The basket of our shopping robot is dropped in from above by people who cannot see its foot. Design what it lands in. The basket's foot is 339 x 495 mm, with corners R34 and a floor edge rounded to 6 mm, and it stands on a 3 mm foam mat. From the foot up its walls lean out, by 1.3° at the sides and 3.1° at the ends. It must find its own place, and come out again without tools.

Below are four load cells with M4 threads. From the basket's centre they lie at x ±80, y -159.5 and +140.5, and they must carry everything: 20 kg of shopping plus basket. The whole lot rides up 300 mm. On the way, frame posts stand 185 mm to either side; the lift's back is 260 mm behind the centre and a camera 268 mm ahead. Milk will be spilled. 50 a year.

A flat plate on the four cells weighs everything, and sloping lips guide a blindly lowered basket. Both come from one 2 mm sheet of 5052, laser-cut and folded, which resists spills.

The lips are 30 long and lean out by 20°, which gains 10 mm a side at the top. The plate is 336 x 492 between their feet, 3 less than the basket. The basket still fits, because its rounded edge sits 3 mm up on the mat: with the lean of its walls, the play left is about 1.3 mm at each side and 1.1 mm at each end.

Each lip ends 30 mm short of the corner, so the four folds never meet and the blank needs no corner joints. Over the lips it is 360 wide, 5 clear of the posts on each side, and about 2 clear of the lift's back. Four 4.5 mm holes take the cells' screws, so the tray comes off quickly.

The part in FreeCAD (millimetres):

```python
"""Weigh tray. Its flared lips catch the basket 12 off its place, and centre it to 1.3."""

import math
import FreeCAD as App
import Part
from FreeCAD import Vector

BASKET_LOW = (339, -198, 297, 34, 300)
MAST_X = 80
CELLS_Y = (-110, 190)
TRAY = 2
TRAY_LIP = 30
TRAY_FLARE = 20
TRAY_INSET = 1.5
CLEAR = {2: 2.4, 3: 3.4, 4: 4.5, 5: 5.5, 6: 6.6, 8: 9}
SIDES = (-1, 1)


def polar(r, angle):
    return r * math.cos(math.radians(angle)), r * math.sin(math.radians(angle))


TRAY_Y = (BASKET_LOW[1] + BASKET_LOW[2]) / 2
TRAY_INSIDE = (BASKET_LOW[0] - 2 * TRAY_INSET, BASKET_LOW[2] - BASKET_LOW[1] - 2 * TRAY_INSET)
CELLS_AT = [(s * MAST_X, y) for s in SIDES for y in CELLS_Y]


def holes(shape, points, d, z0, z1):
    return shape.cut([Part.makeCylinder(d / 2, z1 - z0, Vector(x, y, z0)) for x, y in points])


def folded(inside, length):
    """A sheet along Y with a flared lip on either side, bent with an inside radius of TRAY."""
    miter = TRAY / 2 * math.tan(math.radians(45 - TRAY_FLARE / 2))
    x = inside / 2 + miter
    out, up = polar(TRAY_LIP, 90 - TRAY_FLARE)
    dx, dz = polar(TRAY / 2, -TRAY_FLARE)
    half = [
        (x + miter, 0),
        (x + out + dx, TRAY / 2 + up + dz),
        (x + out - dx, TRAY / 2 + up - dz),
        (inside / 2, TRAY),
    ]
    points = [Vector(px, -length / 2, pz) for px, pz in half]
    points += [Vector(-px, -length / 2, pz) for px, pz in reversed(half)]
    sheet = Part.Face(Part.makePolygon(points + points[:1])).extrude(Vector(0, length, 0))
    # the inside of the bends, then the outside
    for z, r in ((TRAY, TRAY), (0, 2 * TRAY)):
        bends = [e for e in sheet.Edges
                 if abs(e.CenterOfMass.y) < 0.01 and abs(e.CenterOfMass.z - z) < 0.01]
        sheet = sheet.makeFillet(r, bends)
    return sheet


TRAY_HOLES, TRAY_NOTCH = [(x, y - TRAY_Y) for x, y in CELLS_AT], 30

sheets = []
for inside, other, turn in ((*TRAY_INSIDE, 0), (*TRAY_INSIDE[::-1], 90)):
    lips = folded(inside, other - 2 * TRAY_NOTCH)
    sheets.append(lips.rotated(Vector(0, 0, 0), Vector(0, 0, 1), turn))
tray = sheets[0].fuse(sheets[1]).removeSplitter()
tray = holes(tray, TRAY_HOLES, CLEAR[4], 0, TRAY)

result = tray
Part.show(result)
```
